Job: brace two conveyor legs near the floor, one brace on each side of the conveyor, and give a control post something to lean on.

Requirements:
- The legs' facing sides are 895 mm apart. Each has a vertical 10 mm slot in its middle with a 4.5 mm lip and a 20 mm wide cavity behind.
- A 6.8 mm hole through each leg, level with the brace's centreline, lets a 5 mm key through from the far side.
- The brace is pushed up between the standing legs from below, before their feet are on.
- 615 mm from the first leg's face, a 45 mm square arm meets the brace's outer side at mid-height. The arm ends in an M8 button-head screw that slides into a slot and is tightened from behind.
- The legs must not be drilled further. Indoor use, occasional kicks.
- Quantity: 48 a year.

Both ends have to hook into leg slots while the rail comes up between them. An M8 button screw in each end does this: its head slides up inside the slot and is then pulled tight through the hole in the leg.

I saw 45 x 45 mm slotted profile in anodised 6063 to 895 mm, so it just fills the gap, and tap its core M8, 24 mm deep, at both ends. A 25 mm screw loses 4.5 mm to the leg's lip and keeps 20.5 mm of thread. The profile's own side slot receives the arm's screw head, and a 6.8 mm cross hole at 615 mm lets the key reach it. The hole runs right through, so one piece fits either side of the conveyor. Hole and threads are made in a jig.

The part in CadQuery (millimetres):

```python
"""Low rail. In use it lies level: z runs along it from the first leg's face, and y across the conveyor."""

import cadquery as cq

GRID, HALF = 45, 22.5
SLOT, LIP, CAVITY, CAVITY_WALL, SLOT_DEPTH = 10.2, 4.5, 20.2, 5.5, 12.5
CORE = 6.8
CORE_THREAD = 24
PROFILE_WALL = 2.2
PROFILE_R = 3
LEG_XS = (-455, 470, 1455)
STAND_X = 1130


def t_slot(depth, length):
    """Slot 10 in a face at y = 0, cut toward -y."""
    side = [(SLOT / 2, 0), (SLOT / 2, -LIP), (CAVITY / 2, -LIP), (CAVITY / 2, -LIP - CAVITY_WALL), (CAVITY / 2 - depth + LIP + CAVITY_WALL, -depth)]
    return cq.Workplane("XY").polyline([(-x, y) for x, y in side] + side[::-1]).close().extrude(length)


def profile(length):
    """Profile 45 x 45."""
    void = HALF - CAVITY / 2 - 2 * PROFILE_WALL
    spacing = 2 * (HALF - PROFILE_WALL) - void
    body = cq.Workplane("XY").rect(GRID, GRID).extrude(length).edges("|Z").fillet(PROFILE_R)
    slot = t_slot(SLOT_DEPTH, length).translate((0, HALF, 0))
    for k in range(4):
        body = body.cut(slot.rotate((0, 0, 0), (0, 0, 1), 90 * k))
    voids = cq.Workplane("XY").rarray(spacing, spacing, 2, 2).rect(void, void).extrude(length)
    core = cq.Workplane("XY").circle(CORE / 2).extrude(length)
    return body.cut(voids).cut(core)


length = LEG_XS[2] - LEG_XS[1] - 2 * GRID
rail = profile(length)

# tapped cores
thread = cq.Workplane("XY").circle(8 / 2).extrude(CORE_THREAD)
rail = rail.cut(thread).cut(thread.translate((0, 0, length - CORE_THREAD)))

# hole across the profile, through which a key reaches a connector screw, for the control stand's low arm
key_hole = cq.Workplane("XZ", origin=(0, HALF, STAND_X - LEG_XS[1] - GRID)).circle(CORE / 2).extrude(GRID)
rail = rail.cut(key_hole)

result = rail
```
